Pushed sideways by a child, this lever switches the lamp of a toy wagon. Datum: its pivot axis, on the washer it rests on, 6 mm across.
- Pivot: a 3.6 mm shoulder. A spring washer 8 mm across presses the lever down with 16 N.
- Two domed contact heads, 4.7 across, stand 26 mm out and 5.5 to either side, their tops 2.2 above datum. The lever must press on either and stay there, with no more than 2 N at the knob.
- Stops about 31 mm out let it swing 7.7 degrees each way.
- A cover hides the first 10.4 mm, with 3.5 of height under it.
- A knob 4.2 across at its foot, with a 1.8 tail, goes at the outer end, clear of the stops.
- It carries 0.1 A. 10,000 a year.

The lever is its own contact spring, so it is phosphor bronze, 0.8 mm thick and 4.4 wide, nickel-plated. Being sheet, it can be blanked and cranked in one tool.

Round the pivot it widens to 8.6 mm to carry the spring washer, with a 3.8 hole for the shoulder. Just beyond, it cranks up by 1.8. Its underside would then lie 0.4 below the tops of the contacts, and that is the spring's squeeze: 3 x 110,000 x 0.188 x 0.4 / 26³, about 1.4 N. The 16 N washer is enough to keep the lever from rocking on its seat. Friction there and at the contact holds either position, and the domes let the lever ride up.

The knob's hole is 36 mm out, past the stops. I expect about 1 N at the knob, still to be tested.

The part in OpenSCAD (millimetres):

```openscad
// Switch lever. Cranked up so that it wipes the heads of the contact screws; it points along -x.

$fn = 96;

PIVOT_HOLE = 3.8;
WAVE_D = 8;
LEVER_L = 36;
LEVER_W = 4.4;
LEVER_T = 0.8;
LEVER_PRESS = 0.4;
CONTACT_H = 1.9;
LUG_T = 0.8;
KNOB_TAIL = 1.8;
BUSH_T = 0.5;
WASHER_T = 0.5;
CONTACT_TOP = BUSH_T + LUG_T + CONTACT_H;
LEVER_CRANK = CONTACT_TOP - LEVER_PRESS - BUSH_T - WASHER_T;

BEND_R = 2 * LEVER_T;  // inside radius of the bends
bend = atan2(LEVER_CRANK, 3.5);

// the corners of the two sides lie this far in x from the corners of the sheet's middle
shift = LEVER_T / 2 * tan(bend / 2);
low_inside = [-5 + shift, LEVER_T];
high_inside = [-8.5 - shift, LEVER_CRANK];

// both sides of the sheet bend about these centres
low_centre = low_inside + BEND_R * [tan(bend / 2), 1];
high_centre = high_inside - BEND_R * [tan(bend / 2), 1];

function arc(centre, r, from, to) =
    let (steps = ceil(abs(to - from) * $fn / 360))
    [for (i = [0:steps])
        let (a = from + (to - from) * i / steps)
        centre + r * [cos(a), sin(a)]];

module strip() {
    rotate([90, 0, 0])
        linear_extrude(height = 10, center = true)
            polygon(concat(
                [[5, 0]],
                arc(low_centre, BEND_R + LEVER_T, -90, -90 - bend),
                arc(high_centre, BEND_R, 90 - bend, 90),
                [
                    [-LEVER_L - 5, LEVER_CRANK],
                    [-LEVER_L - 5, LEVER_CRANK + LEVER_T]
                ],
                arc(high_centre, BEND_R + LEVER_T, 90, 90 - bend),
                arc(low_centre, BEND_R, -90 - bend, -90),
                [[5, LEVER_T]]
            ));
}

module outline() {
    linear_extrude(height = 10, center = true)
        difference() {
            union() {
                hull()
                    for (x = [-LEVER_L, 0])
                        translate([x, 0])
                            circle(d = LEVER_W);
                circle(r = WAVE_D / 2 + 0.3);
            }
            circle(d = PIVOT_HOLE);
            translate([-LEVER_L, 0])
                circle(r = KNOB_TAIL / 2 + 0.05);
        }
}

intersection() {
    strip();
    outline();
}
```
